A sealed conveyor drum, 160 mm across, turns at 46 rpm round a fixed shaft. This part closes its gear end. Distances are from the finished drum's end face.

- The drum's 138 mm bore runs from 6 to 16 mm inward, behind a 1 mm gasket; eight M5 bolts on 147 mm.
- A 62 x 16 mm ball bearing lies from 15 mm inward to 1 mm outward. Its 5.43 kN load keeps one direction in space.
- Outward of it, two 52 x 7 mm lip seals and a 43 x 6 mm V-ring sit round a standing 35 mm sleeve.
- A ring gear seats 16 mm inward: 115 mm register, 3 mm deep; six M5 screws and two 5 mm dowels on 124 mm. It delivers 152 N m, about triple at starting.
- A gear shaft ends 20 mm inward; a bracket stands 27 mm outward.
- Oil at up to 0.5 bar inside, wash-down outside.
- 600 a year.

Cleaning agents on the outer face call for stainless steel 304, turned with the 137.94 mm spigot, bearing seat and seal bore cut in one chucking to keep them in line.

The outer ring turns under a load that stands still, so it would creep in a loose seat. The seat is therefore 61.97 mm, 0.03 mm under the bearing. The hub stands 24 mm proud to house the seals and stays 3 mm off the bracket. A 2 mm wall outside the lip seals gives the V-ring a face to run on.

The ring gear's tapped holes are blind: 3.2 mm of the 16 mm web stays beyond the drill point and keeps the oil in. A 114.94 mm boss centres the ring gear and ends 1.5 mm short of the gear shaft.

The bolts carry the torque by friction: at a coefficient of 0.1, 152 / (8 × 0.1 × 0.0735) = 2.6 kN each. Starting triples this to 7.8 kN, but a stainless M5 bolt of class 70 yields at 14.2 × 450 = 6.4 kN, so bolts alone would slip at starting. The rim therefore has two reamed 5 mm holes on the 147 mm circle, at 67.5° and 247.5° in the program. They take 5 × 12 mm dowels of cold-drawn stainless steel, which pass through the gasket 6 mm into blind holes in the drum and are set in sealing compound. The drum's designer is asked for these two blind holes, 7 mm deep, and the gasket's designer for two 5.5 mm holes. Rim and drum are reamed together, bolted up, so that both dowels bear. Even without friction each dowel carries 3 × 152 / (2 × 0.0735) = 3.1 kN, or 124 MPa on the 5 mm rim, where 304 yields at about 200 MPa. The dowel's own shear is 3100 / 19.6 = 158 MPa: soft 304 would give way at about 0.58 × 200 = 116 MPa, but cold-drawn to a yield of 450 MPa it bears 0.58 × 450 = 261 MPa. The joint must still be tested for slip.

CAD program (FreeCAD, mm):

```python
"""Gear flange."""

from math import cos, radians, sin

import FreeCAD as App
import Part
from FreeCAD import Vector

DRUM_SEAT_FIT = 0.03
SPIGOT_PLAY = 0.06
M4, M5 = 4, 5
M5_CLEAR = 5.5
DRUM_BEARING = (30, 62, 16)
LIP_SEAL = (35, 52, 7)
FACE_SEAL = (35, 43, 6)
SHELL_D = 160
RIM = 5
END_RING_BORE = 138
BOLTS = 8
BOLT_CIRCLE = 147
HUB_D, HUB_L = 85, 24
RECESS_D, HUB_WALL, HUB_HOLE, BEARING_Z = 48, 2, 36, 1
SEAL_Z = HUB_L - FACE_SEAL[2] - HUB_WALL
GEAR_WEB = 16
REGISTER_D = 115
REGISTER_L = 3
RING_CIRCLE = 124
RING_SCREWS = 6
RING_TAP = 9.5
RING_DRILL = 11.5
DOWEL_D = 5
DOWEL_ANGLE = 90
DOWEL_DEPTH = 10
RIM_DOWEL_ANGLE = 67.5  # midway between two bolts


def polar(r, angle):
    return r * cos(radians(angle)), r * sin(radians(angle))


def circle_of(d, count, start=0):
    return [polar(d / 2, start + 360 * k / count) for k in range(count)]


def contour(*corners):
    """Half section (radius, z) from corners (diameter, z), listed up the outside and down the bore; a third size chamfers the corner."""
    points, out = [Vector(c[0] / 2, c[1], 0) for c in corners], []
    for k, (corner, p) in enumerate(zip(corners, points)):
        near = (points[k - 1], points[(k + 1) % len(points)])
        out += [p + (q - p).normalize() * corner[2] for q in near] if len(corner) > 2 else [p]
    return [(p.x, p.y) for p in out]


def section(points):
    corners = [Vector(r, 0, z) for r, z in points]
    return Part.Face(Part.makePolygon(corners + corners[:1]))


def make_turned(points):
    return section(points).revolve(Vector(0, 0, 0), Vector(0, 0, 1), 360)


def drilled(d, depth):
    """A blind hole, down from z = 0, that ends in the drill's point."""
    return make_turned([(0, 0), (0, -depth - 0.3 * d), (d / 2, -depth), (d / 2, 0)])


def tapped(d, tap, drill):
    """A blind tapped hole, down from z = 0."""
    core = {M4: 3.3, M5: 4.2}[d] / 2
    return make_turned([(0, 0), (0, -drill - 0.6 * core), (core, -drill), (core, -tap), (d / 2, -tap), (d / 2, 0)])


BOLT_HOLES = circle_of(BOLT_CIRCLE, BOLTS)
RIM_DOWEL_HOLES = circle_of(BOLT_CIRCLE, 2, RIM_DOWEL_ANGLE)  # reamed together with the drum's; their dowels take the starting torque
RING_HOLES, DOWEL_HOLES = circle_of(RING_CIRCLE, RING_SCREWS), circle_of(RING_CIRCLE, 2, DOWEL_ANGLE)


def flange_contour(web, boss_d, boss):
    seat, seal, recess_z = DRUM_BEARING[1] - DRUM_SEAT_FIT, LIP_SEAL[1], HUB_L - FACE_SEAL[2]
    return contour((seat, -boss, 0.5), (boss_d, -boss, 0.5), (boss_d, -web), (END_RING_BORE - SPIGOT_PLAY, -web, 1), (END_RING_BORE - SPIGOT_PLAY, -RIM),
                   (SHELL_D, -RIM, 0.3), (SHELL_D, 0, 1), (HUB_D, 0), (HUB_D, HUB_L, 1), (RECESS_D, HUB_L, 0.5), (RECESS_D, recess_z),
                   (HUB_HOLE, recess_z), (HUB_HOLE, SEAL_Z), (seal, SEAL_Z), (seal, BEARING_Z + 1.5), (seal + 1, BEARING_Z), (seat, BEARING_Z))


def from_below(hole, x, y):
    """The hole turned over, to go up from the underside of the web."""
    place = App.Placement(Vector(x, y, -GEAR_WEB), App.Rotation(Vector(1, 0, 0), 180))
    return hole.transformed(place.toMatrix())


GEAR_FLANGE = flange_contour(GEAR_WEB, REGISTER_D - SPIGOT_PLAY, GEAR_WEB + REGISTER_L - 0.5)

flange = make_turned(GEAR_FLANGE)
holes = [Part.makeCylinder(M5_CLEAR / 2, RIM + 2, Vector(x, y, -RIM - 1)) for x, y in BOLT_HOLES]
holes += [from_below(tapped(M5, RING_TAP, RING_DRILL), x, y) for x, y in RING_HOLES]
holes += [from_below(drilled(DOWEL_D, DOWEL_DEPTH), x, y) for x, y in DOWEL_HOLES]
holes += [Part.makeCylinder(DOWEL_D / 2, RIM + 2, Vector(x, y, -RIM - 1)) for x, y in RIM_DOWEL_HOLES]

result = flange.cut(holes)
Part.show(result)
```
